- Fixes a servo's side to the next bracket of a robot limb, at hip and elbow.
- Datum: the servo's output axis (z) and mid-plane; tail toward -y; this part goes on the +x side.
- Case: flanges at x = ±16, z = ±16. Between the flanges, for z within ±11, its side is sunk to x = 12.3.
- M2 threads in both z faces at x = 13.5, y = -6.5, -14.5, -22.5 and -30.5. Shell screws need the middle two.
- Both z faces carry a raised spine 9 to each side of the axis; a 22 mm horn turns on one.
- Next bracket: a flat web square to x, four M2 bolts on a 16 circle, at 45° to y and z, round an 8 mm hole, centred at y = -13.5. A 12.6 x 5.8 opening, long along y, crosses that hole. Nuts are on the servo's side at the hip, bolt heads at the elbow.
- A cable with an 11.6 x 5.2 plug passes through that centre.
- Load: 18 N with 0.93 N m of tilt; drive stall 1.8 N m.
- 120 a year.

The servo offers threads only in its two z faces, yet the next bracket lies across its side. A short U bridges the two, folded from laser-cut 1.52 mm 5052-H32.

The web's inside stands at x = 17.6. Over the sunk part of the case that leaves 5.3 mm for lock nuts and bolt ends, or for bolt heads, so the servo can be slid in after the bolts are tight. The legs are 32.3 mm apart, 0.15 mm of play a side, and the screws draw them shut. They stop at x = 9.5, half a millimetre short of the spine, and are cut round the horn.

The outer two holes in each leg are countersunk for the saddle's own screws. The middle two are plain, for the shell screws. All of them end 1.4 mm from the start of the bend, less than the sheet's thickness, so holes cut in the flat would be pulled out of round by the fold. So these eight are left out of the laser's outline, and drilled 2.4 mm after folding, in a jig set against the web and one end, since an M2 screw has only 0.2 mm a side to spare in them. Only the outer two in each leg are then countersunk. The model is of the finished part and has all eight holes; the program cuts them last, and the laser's outline is unfolded from the part as it stands before them.

The bolts stand 11.3 mm apart in a square. At stall a pair carries 1.8 / 0.0113 = 159 N, or 80 N a bolt. A 12.6 x 5.8 mm opening across the centre hole lets the plug through.

The part in FreeCAD (millimetres):

```python
"""Saddle. Straddles one side of a bus servo, in the servo's coordinates, and offers a horn pattern."""

import math
import FreeCAD as App
import Part
from FreeCAD import Vector

SHEET = 1.52  # 5052-H32
BEND = SHEET  # inside radius
PLAY = 0.3  # round a printed or laser-cut seat
GAP = PLAY / 2  # each side of a fork or shell that slides over a servo; its screws draw it shut
M2_FIT = 2.1
M2_CLEAR = 2.4
M2_SINK = 4.5
PASSAGE = (12.6, 5.8)  # lets a loom's plugs through a web
SERVO_HALF = 16.0
SPINE_HALF = 9.0
HORN_D = 22.0
HORN_CIRCLE = 16.0
PILOT_D = 8.0
ROW = 13.5  # flange holes, each side of the middle
STATIONS = (6.5, 14.5, 22.5, 30.5)  # flange holes, from the axis
HORN_HOLES = [(HORN_CIRCLE / 2 * math.cos(math.radians(a)), HORN_CIRCLE / 2 * math.sin(math.radians(a))) for a in (45, 135, 225, 315)]
FORK_IN = SERVO_HALF + GAP
FORK_OUT = FORK_IN + SHEET
SADDLE_IN, SADDLE_AT = 17.6, 13.5
X, Y, Z = Vector(1, 0, 0), Vector(0, 1, 0), Vector(0, 0, 1)


def channel(u0, u1, web, tip):
    """The section of a sheet U: inside from u0 to u1, the outside of its web at v = web, its legs out to tip."""
    def line(start, end):
        return Part.LineSegment(*[Vector(v, 0, u) for u, v in (start, end)]).toShape()

    def arc(start, middle, end):
        return Part.Arc(*[Vector(v, 0, u) for u, v in (start, middle, end)]).toShape()

    outer, inner = BEND + SHEET, web - SHEET
    a, b, c = u0 + BEND, u1 - BEND, web - BEND - SHEET  # centres of the bends
    m, n = outer * math.sqrt(0.5), BEND * math.sqrt(0.5)
    return Part.Face(Part.Wire([
        line((u0 - SHEET, tip), (u0 - SHEET, c)),
        arc((u0 - SHEET, c), (a - m, c + m), (a, web)),
        line((a, web), (b, web)),
        arc((b, web), (b + m, c + m), (u1 + SHEET, c)),
        line((u1 + SHEET, c), (u1 + SHEET, tip)),
        line((u1 + SHEET, tip), (u1, tip)),
        line((u1, tip), (u1, c)),
        arc((u1, c), (b + n, c + n), (b, inner)),
        line((b, inner), (a, inner)),
        arc((a, inner), (a - n, c + n), (u0, c)),
        line((u0, c), (u0, tip)),
        line((u0, tip), (u0 - SHEET, tip)),
    ]))


def horn_pattern(y=0.0, z=0.0, d=M2_FIT):
    """Four M2 on a 16 circle round a pilot hole: the bus servo's horn."""
    holes = [Part.makeCylinder(d / 2, SHEET, Vector(SADDLE_IN, y + a, z + b), X) for a, b in HORN_HOLES]
    return holes + [Part.makeCylinder(PILOT_D / 2, SHEET, Vector(SADDLE_IN, y, z), X)]


def passage(y=0.0, z=0.0):
    width, height = PASSAGE
    box = Part.makeBox(SHEET, width, height, Vector(SADDLE_IN, y - width / 2, z - height / 2))
    return box.makeFillet(1, [e for e in box.Edges if e.BoundBox.XLength > SHEET / 2])


def sink(points, face, to, d=M2_CLEAR, head=M2_SINK):
    """Countersunk holes from a face."""
    way = Z * math.copysign(1, to - face)
    depth = (head - d) / 2
    tools = []
    for x, y in points:
        tools.append(Part.makeCylinder(d / 2, abs(to - face), Vector(x, y, face), way))
        tools.append(Part.makeCone(head / 2, d / 2, depth, Vector(x, y, face), way))
    return tools


lip, first, last = SPINE_HALF + 0.5, -2.5, -STATIONS[3] - 3.5
section = channel(-FORK_IN, FORK_IN, SADDLE_IN + SHEET, lip).translated(Y * first)
saddle = section.extrude(Y * (last - first))
saddle = saddle.cut(Part.makeCylinder((HORN_D + 1.2) / 2, 2 * FORK_OUT, Vector(0, 0, -FORK_OUT)))
saddle = saddle.cut(horn_pattern(-SADDLE_AT) + [passage(-SADDLE_AT)])
# The holes below are too near the bend for the laser: unfold its outline without them, and drill them after folding
saddle = saddle.cut([Part.makeCylinder(M2_CLEAR / 2, 2 * FORK_OUT, Vector(ROW, -y, -FORK_OUT)) for y in STATIONS[1:3]])
for s in (-1, 1):
    saddle = saddle.cut(sink([(ROW, -y) for y in STATIONS[::3]], s * FORK_OUT, s * FORK_IN))

result = saddle.removeSplitter()
Part.show(result)
```
